Each leg of our rolling table needs a plate at its lower end to take a castor. The leg is 63.5 mm square tube with a 3.18 mm wall, welded on centrally.

The castor's own plate bolts up from below with four M8 bolts on 128 x 80 mm, nuts on top. Some castors have a bearing hub, 54 mm in diameter, that stands 35 mm above their plate on the leg's axis. The same part must suit those and the castors without a hub.

The wheel carries up to 5.6 kN, 52.5 mm off the leg's axis, and on a swivel that offset can point any way. Coating liquids must be able to run out of the tube. Quantity: 1,600 a year.

The hub and the draining can share one opening. A central hole of 56 passes the 54 hub with 1 to spare all round, and it stays inside the tube's 57.1 bore, so the weld is not undercut.

The wheel pushes up with 5.6 kN at 52.5 from the axis, which is 20.75 outside the tube's wall. That bends the plate with up to 116 Nm. At 111 wide and 9.53 thick it sees about 69 MPa, so S235 is enough.

The outline is 158 x 111, which leaves about 15 from each bolt's centre to the edge. Holes of 9 clear the M8 bolts. I have it laser-cut, tumbled, welded to the leg and powder-coated. One blank serves all four corners.

CAD program (build123d, mm):

```python
"""Foot plate."""

from build123d import *

PLATE = 9.53
CLEAR = {8: 9, 10: 11, 12: 13.5}  # clearance holes
FOOT_L, FOOT_W, FOOT_BOLTS = 158, 111, (128, 80)
FOOT_DRAIN = 56  # also passes a swivel's hub
CUT = Mode.SUBTRACT
length = FOOT_L
width = FOOT_W
thickness = PLATE
pattern = FOOT_BOLTS
bolt = 8
centre_hole = FOOT_DRAIN

with BuildPart() as plate:
    with BuildSketch():
        RectangleRounded(length, width, 2)
        with GridLocations(*pattern, 2, 2 if pattern[1] else 1):
            Circle(CLEAR[bolt] / 2, mode=CUT)
        if centre_hole:
            Circle(centre_hole / 2, mode=CUT)
    extrude(amount=thickness)

result = plate.part
```
